The lower hind leg of a fly-like walking robot turns on a knee servo and ends in a screwed-on foot; four are needed a year, for indoor use. The servo carries a horn and an idler, 22 mm discs with outer faces 42 mm apart, each with an 8 mm boss and eight M2 threads on a 16 mm circle, and the leg must come off with both left in place. From the knee axis the leg runs 97.9 mm, bends 43 degrees, and reaches its tip 120 mm further on; the foot takes the last 15.5 mm, is 15 mm across and has an M4 stud that stands out 6 mm. The leg swings from 52 degrees one way to 20 the other, past servo corners that sweep a 19.1 mm radius, with 20 N upright on the foot and 2.5 N m at the knee.

Knee fork, shin and bent end are one piece of PA12, powder printed, so no joint can work loose under the foot.

The foot can lie 203 mm from the knee, so 20 N could bend the shin with 4.1 N m, more than the knee can hold. A solid 14 mm square has a section modulus of 457 mm³, which gives 9 MPa.

The fork is 42.2 mm wide inside, with 3 mm cheeks. Each cheek covers over half of a disc and is notched toward its open end, so it slides over the bosses. It covers five of the eight threads, but three screws a side are enough. Their holes are 3.5 mm, for brass sleeves that take the clamping force in place of nylon. At 700 N a screw and friction 0.2, the three on the horn hold 3 x 700 x 0.2 x 0.008 = 3.4 N m.

The fork's throat is 20.5 mm from the axis and clears the servo's corners by 1.4 mm. The end runs from square to a 15 mm round, with a 5 mm hole for an M4 insert. A small lug sits in the crook of the bend.

The model, in build123d:

```python
"""Hind tibia."""

from math import cos, radians, sin, tan
from typing import NamedTuple
from build123d import *

class Servo(NamedTuple):
    """Dynamixel sizes. Origin on the output axis at mid-thickness, horn toward +z, tail toward -y."""
    name: str
    half: float  # half the width over the flanges
    waist: float  # half the width of the gear case
    nose: float  # axis to the near end
    rump: float  # axis to the far end of the gear case
    tail: float  # axis to the far end of the flanges
    flange: float  # mid-plane to the flanges' outer faces
    face: float  # mid-plane to the case's faces
    row: float  # x of the side holes
    holes: tuple  # y of the side holes
    tail_hole: tuple  # x and y of the tail holes
    port: float  # y of the two bus sockets
    disc_d: float  # horn and idler
    disc_t: float
    horn: float  # mid-plane to the outer face of horn and idler
    pcd: float
    thread: float
    pitch: float
    boss_d: float  # the horn's centre boss and the idler's cap


MX28 = Servo("MX-28", 17.8, 12, 12, 32.8, 38.6, 15.5, 17.75, 15, (4, -13, -30), (8.5, -35.8), -22, 22, 3, 21, 16, 2, 0.4, 8)
TIBIA = {"F": 77.84, "M": 97.85, "H": 97.85}
TARSUS = {"F": 69.6, "M": 100.0, "H": 120.0}
TARSUS_BEND = 43
WALL = 3
TAB_PLAY = 0.1  # between a cheek and the outer face of horn or idler
LEAD_IN = 0.4
PILOT_PLAY = 0.3  # a bracket centres on a horn's boss
HORN_HOLES = range(0, 360, 45)
FORK_CHEEK = 4  # of another fork, with M2.5 screws; this leg's cheeks are WALL thick
EAR = 4.5
FORK_SCREWS = (-90, 0, 90)  # degrees; three of the five threads that a cheek covers
SLEEVE = {2.5: (4, 2.7, FORK_CHEEK), 2: (3.5, 2.2, WALL)}  # outside, bore, length
KNEE_HALF, KNEE_YOKE, KNEE_YOKE_T = 11.5, 20.5, 7.5
KNEE_TAPER = (12, 37)  # between these the fork narrows to the shin
SHIN, SHIN_BEND_R, SHIN_STRAIGHT = 14, 12, 7  # square section, outer radius of the bend, square run after it
LUG_W, LUG_L, LUG_H = 6, 5, 4.5
FOOT_D = 15
FOOT_L = 15.5
INSERT_HOLE = {3: 4, 4: 5}  # for heat-set brass inserts


def mirrored(half):
    """A closed outline from its half on the +y side."""
    return [*half, *[(x, -y) for x, y in reversed(half)]]


def outline(points):
    with BuildSketch() as sketch:
        with BuildLine():
            Polyline(*points, close=True)
        make_face()
    return sketch.sketch


def bore(plane, points, d, depth=None):
    """Holes square to a plane: right through, or so deep under it."""
    with BuildSketch(plane) as sketch:
        with Locations(*points):
            Circle(d / 2)
    extrude(sketch.sketch, amount=-depth if depth else 300, both=not depth, mode=Mode.SUBTRACT)


def disc_holes(s, angles=HORN_HOLES):
    return [(s.pcd / 2 * cos(radians(a)), s.pcd / 2 * sin(radians(a))) for a in angles]


def fork_mouth(s, throat):
    """Half of a fork's inside: a lead-in, the face that lies on the horn, and a gusset beyond the horn's rim"""
    inner = s.horn + TAB_PLAY
    return [(-EAR, inner + LEAD_IN), (LEAD_IN - EAR, inner), (s.disc_d / 2 + 0.5, inner), (throat, s.face + 0.6)]


def fork_eyes(s, half):
    """Opens both cheeks of a fork about Y: a notch that slides over the bosses, and three seats for the screws' sleeves."""
    r = (s.boss_d + PILOT_PLAY) / 2
    with BuildSketch(Plane.XZ) as notch:
        Circle(r)
        add(outline(mirrored([(0, r), (1.5 - EAR, r), (-EAR, r + 1)])))
    extrude(notch.sketch, amount=half, both=True, mode=Mode.SUBTRACT)
    bore(Plane.XZ, disc_holes(s, FORK_SCREWS), SLEEVE[s.thread][0])


pair = "H"

length, half = TIBIA[pair], SHIN / 2
outer, yoke = MX28.horn + TAB_PLAY + WALL, KNEE_YOKE + KNEE_YOKE_T
way = Vector(cos(radians(TARSUS_BEND)), 0, sin(radians(TARSUS_BEND)))
tarsus = Plane((length, 0, 0), x_dir=(0, 1, 0), z_dir=way)
mitre = half * tan(radians(TARSUS_BEND / 2))
ends = [tarsus.from_local_coords((0, side * half, SHIN_STRAIGHT)) for side in (-1, 1)]
sole = tarsus.offset(TARSUS[pair] - FOOT_L)
with BuildPart() as link:
    # knee fork
    with BuildSketch() as plan:
        add(outline(mirrored([(KNEE_TAPER[1], half), (yoke, half), (yoke, outer - 6), (KNEE_YOKE, outer), (-EAR, outer), *fork_mouth(MX28, KNEE_YOKE)])))
        fillet([v for v in plan.vertices() if v.X == yoke and abs(v.Y) == half], 4)
    extrude(amount=KNEE_HALF, both=True)
    with BuildSketch(Plane.XZ) as side:
        add(outline(mirrored([(-EAR, KNEE_HALF), (KNEE_TAPER[0], KNEE_HALF), (KNEE_TAPER[1], half)])))
        fillet(side.vertices().group_by(Axis.X)[0], 3)
    extrude(amount=outer, both=True, mode=Mode.INTERSECT)
    fork_eyes(MX28, outer)
    # square shin with its bend
    with BuildSketch(Plane.XZ) as shin:
        add(outline([(yoke, -half), (length + mitre, -half), *[(p.X, p.Z) for p in ends], (length - mitre, half), (yoke, half)]))
        fillet(shin.vertices().sort_by_distance((length + mitre, -half, 0))[0], SHIN_BEND_R)
    extrude(amount=half, both=True)
    # the tarsus runs from square to round
    square = Wire.make_polygon([tarsus.from_local_coords((u * half, v * half, SHIN_STRAIGHT)) for u, v in ((1, 1), (-1, 1), (-1, -1), (1, -1))])
    circle = Wire([Edge.make_circle(FOOT_D / 2, sole, angle, angle + 90) for angle in (45, 135, 225, 315)])
    add(Solid.make_loft([square, circle]))
    # lug in the crook of the bend
    with Locations(tarsus):
        with Locations((0, half + LUG_H / 2 - 1, mitre + 0.5)):
            Box(LUG_W, LUG_H + 2, LUG_L)
    bore(Plane(tarsus.from_local_coords((0, half + LUG_H / 2, mitre + 0.5 + LUG_L / 2)), z_dir=way), [(0, 0)], 2, 3)
    bore(sole, [(0, 0)], INSERT_HOLE[4], 8)

result = link.part
```
